The main brush of a floor robot needs a rigid body that carries its soft parts. A TPE sleeve, 1.5 mm thick, with blades out to 37 mm diameter is moulded onto it. The blades need at least 6 mm of free height.

Along the axis, from the housing's inner wall at the drive end:
- An 8 mm square dog drives it. The dog is straight up to 6.5 mm and tapers to its tip at 8.5.
- Round the dog, a bearing boss of 25 mm diameter ends at 1.6 mm.
- At the far end it runs on a ball bearing of 8 x 16 x 5, which lies between 156 and 161 mm.
- The far wall is at 164 mm.

The owner takes the brush out without tools, by tilting its far end out by 11° and drawing it off the dog. It turns at 1,200 rpm. A jam gives 0.15 N m, and a carpet presses with about 10 N in the middle. Yearly need: 400,000.

Blades of 6 mm and the sleeve leave 22 mm for the body, so I take a 20 mm tube, 157.5 long, moulded in ABS. It runs from 3.5 to 161 mm. The 1.9 mm between it and the boss take up the 10 x sin 11° = 1.9 mm by which its edge moves as the brush tilts.

The drive end has a square socket of 8.6, 6 mm deep. Its play on the 8 mm dog and the dog's taper let the brush tilt out.

From the other end a long hollow widens from 12.2 to 14.8 mm, so its core pin draws out. The walls round it are 3.9 to 2.6 thick, and 2.0 at the bearing. At the socket's flats they reach 5.7, where the sleeve covers a slight sink. A solid bar would sink and warp. Pressed with 10 N in the middle, the tube bends by only 10 x 157.5³ / (48 x 2,200 x 6,200) = 0.06 mm.

A 2.5 mm web separates socket and hollow, with a round hole of 6 mm in its middle. Behind a closed web the hollow's core pin, 149 mm long and 12 to 15 thick, would be held at one end only. That is about 11 times its thickness, where some 4 is usual: the melt would push it aside and make the walls uneven. Through the hole the pin's nose is held in the core that forms the socket. Under the same side load, a pin held at both ends bends only 8 / 185, or a 23rd, as far. The bearing's seat is 15.92 mm for a 16 mm ring, so it presses in without glue, past a small lead-in and up to a shoulder.

CAD program (CadQuery, mm):

```python
"""Roller core. Its axis is z, and the housing's inner wall at the drive end lies at z = -77."""

import cadquery as cq

WALL = 2.5
SHORT_DRAFT = 1  # walls under 30 high take the larger draft
B688 = (8, 16, 5)
TIGHT = 0.08  # the bearing's seat is this much narrower than its ring
CORE_D = 20
ROLLER_X0 = -73.5
ROLLER_X1 = 84
ROLLER_PHASE = 60
DOG = 8
DOG_PLAY = 0.6
DOG_STRAIGHT = 3
DOG_TAPER = 2

SOCKET_END = ROLLER_X0 + DOG_STRAIGHT + DOG_TAPER + 1


def core_bores():
    """The square that the dog drives, and the long hollow with the seat of a 688 bearing.

    The hollow's core pin has a nose of 6, which passes through the web and is held in the square's core."""
    square = (
        cq.Sketch()
        .rect(DOG + DOG_PLAY, DOG + DOG_PLAY, angle=-ROLLER_PHASE)
        .vertices()
        .fillet(0.2)
    )
    socket = (
        cq.Workplane("XY", origin=(0, 0, ROLLER_X0))
        .placeSketch(square)
        .extrude(SOCKET_END - ROLLER_X0, taper=SHORT_DRAFT)
    )
    seat = (B688[1] - TIGHT) / 2
    hollow = (
        cq.Workplane("XZ")
        .polyline([
            (0, SOCKET_END - 1),
            (2.94, SOCKET_END - 1),
            (3, SOCKET_END + WALL),
            (6.1, SOCKET_END + WALL),
            (7.4, ROLLER_X1 - 5),
            (seat, ROLLER_X1 - 5),
            (seat, ROLLER_X1 - 0.4),
            (8.3, ROLLER_X1),
            (0, ROLLER_X1),
        ])
        .close()
        .revolve(360, (0, 0), (0, 1))
    )
    return socket, hollow


def make_roller_core():
    socket, hollow = core_bores()
    return (
        cq.Workplane("XY", origin=(0, 0, ROLLER_X0))
        .circle(CORE_D / 2)
        .extrude(ROLLER_X1 - ROLLER_X0)
        .cut(socket)
        .cut(hollow)
    )


result = make_roller_core()
```
